- Gives a drone's detachable right wing its smooth upper surface. A carbon ply is laid wet into it and carries the wing's twist; with the bond line, the two may be 0.6 thick.
- Datum: aircraft's centre plane, and the point on it where the leading edges would meet.
- Inner end 585 out: section from 171 to 755 aft, 64 thick. Outer end 2,340 out: from 684 to 914 aft, 25 thick. Straight in between.
- A control flap 748 long begins 1,545 out. It hinges on a wire 66 ahead of the trailing edge, has a round nose of radius 7.7 about that wire and swings 25° each way.
- The tip fairing butts against the outer end.
- Sunlight, rain and −20 °C.
- Needed: 60 a year. Tool money is short.

With the carbon taking the load, this is a 1.75 m long face that must be true in shape, light and cheap. I form it from 0.3 mm polycarbonate film; 0.28 remains. Over 0.66 m² that is about 0.22 kg. A thicker sheet would add mass without useful stiffness: even this face gives only about 0.24 kN/mm in shear, against 4.8 for the ply.

Both end sections are joined by straight lines, which keeps the forming tool simple.

The flap's notch is routed after forming. It leaves 2 at each end of the flap. Its front edge stops 4.6 ahead of the hinge wire, so the skin overlaps the round nose by about 3. The nose is centred on the wire, so that gap stays the same through the full swing. The notch's inner corners have a radius of 3.2, which suits a small router cutter and starts no crack.

CAD program (build123d, mm):

```python
"""Right upper skin."""

import math
from functools import cache
from build123d import *

GLUE, BUTT = 0.15, 0.08  # a bond line, and half of a butt seam between two skins
SWEEP = 16.3
SEAM = 585
TIP = 2340
STUB_IN, STUB_KNEE = 80, 190
TRAIL = {STUB_IN: 850, SEAM: 755, TIP: 914}  # v of the trailing edge
THICKNESS, ROOT_THICKNESS, CAMBER, REFLEX_AT = 0.11, 0.095, 0.17, 0.72
FLARE_V, FLARE = 24, 1.9  # how the stub's leading edge and underside flare into the pod
SKIN = 0.6
SKIN_FACE = 0.28
ELEVON_U = 1545
ELEVON_LONG = 748
ELEVON_CHORD = 66
ELEVON_GAP = 2
SKIN_LIP = 4.6
HORN_X = 346
BAY_X = (-56, 28)
BAY_Y = (-128, -54)
CUT = Mode.SUBTRACT
Z = Vector(0, 0, 1)


def patch(xs, ys, r=0, mode=Mode.ADD):
    with Locations((sum(xs) / 2, sum(ys) / 2)):
        size = abs(xs[1] - xs[0]), abs(ys[1] - ys[0])
        RectangleRounded(*size, r, mode=mode) if r else Rectangle(*size, mode=mode)


def lines(*points):
    return [Edge.make_line(a, b) for a, b in zip(points, points[1:])]


def band(outer, inner):
    """The closed section of a wall between two curves."""
    return Wire([outer, *lines(outer @ 1, inner @ 1), inner, *lines(inner @ 0, outer @ 0)])


def lead(u):
    return u * math.tan(math.radians(SWEEP))


def trail(u):
    a, b = (STUB_IN, SEAM) if u < SEAM else (SEAM, TIP)
    return TRAIL[a] + (TRAIL[b] - TRAIL[a]) * (u - a) / (b - a)


def foil(t, chord, share, side, camber=CAMBER, flare=1.0):
    """v and w on the upper (1) or lower (-1) face; t is the root of the share of the chord."""
    s = t * t
    half = 5 * share * (0.2969 * t - 0.126 * s - 0.3516 * s ** 2 + 0.2843 * s ** 3 - 0.1036 * s ** 4)
    return chord * s, chord * flare * (camber * s * (1 - s) * (REFLEX_AT - s) + side * half) + side * (SKIN + BUTT) * s


def wing_point(u, t, side, inward=0.0):
    """A point on the wing's face, or inward from it."""
    if STUB_IN < u < STUB_KNEE or STUB_KNEE < u < SEAM:
        a, b = (STUB_IN, STUB_KNEE) if u < STUB_KNEE else (STUB_KNEE, SEAM)
        p, q = wing_point(a, t, side, inward), wing_point(b, t, side, inward)
        return p + (q - p) * ((u - a) / (b - a))
    root = u <= STUB_IN
    front = lead(u) - FLARE_V * root
    shape = lambda t: foil(t, trail(u) - front, THICKNESS if u >= SEAM else ROOT_THICKNESS, side, flare=FLARE if root and side < 0 else 1)
    (v, w), (v0, w0), (v1, w1) = shape(t), shape(t - 1e-4), shape(t + 1e-4)
    normal = Vector(0, w1 - w0, v0 - v1).normalized() * side
    return Vector(u, front + v, w) + normal * inward if t < 1 else Vector(u, front + v, w - side * inward)


def wing_curve(u, side, inward=0.0, end=1.0, seam=0.0):
    """From the leading edge, or seam off it, to the root of a share of the chord."""
    ts = [end * k / 12 for k in range(13)]
    return Edge.make_spline([wing_point(u, t, side, inward) + Z * (side * seam * (t == 0)) for t in ts], parameters=ts)


FACE = (0, SKIN_FACE)


def skin(spans, side, layer):
    return Solid.make_loft([band(*(wing_curve(u, side, inward, seam=BUTT) for inward in layer)) for u in spans], ruled=True)


TRAIL_SWEEP = math.degrees(math.atan((TRAIL[TIP] - TRAIL[SEAM]) / (TIP - SEAM)))
ELEVON_IN_WING = Pos(ELEVON_U, trail(ELEVON_U) - ELEVON_CHORD / math.cos(math.radians(TRAIL_SWEEP)), 0) * Rot(0, 0, TRAIL_SWEEP)
BAY_IN_WING = ELEVON_IN_WING * Pos(HORN_X, 0, 0)


def elevon_notch():
    with BuildSketch() as notch:
        patch((-ELEVON_GAP, ELEVON_LONG + ELEVON_GAP), (-SKIN_LIP, 2 * ELEVON_CHORD), 3.2)
    return notch.sketch.moved(ELEVON_IN_WING)


def bay_opening():
    with BuildSketch() as opening:
        patch((BAY_X[0] - 0.5, BAY_X[1] + 0.5), (BAY_Y[0] - 0.5, BAY_Y[1] + 0.5), 5.5)
    return opening.sketch.moved(BAY_IN_WING)


def across(outline):
    extrude(outline.moved(Pos(0, 0, -100)), 200, dir=Z, mode=CUT)


@cache
def outer_layer(side, layer):
    with BuildPart() as part:
        add(skin((SEAM, TIP - GLUE), side, layer))
        across(elevon_notch())
        if side < 0:
            across(bay_opening())
    return part.part


def make_left_upper_skin():
    return outer_layer(1, FACE)


left = make_left_upper_skin()

with BuildPart() as part:
    add(left.mirror(Plane.YZ))

result = part.part
```
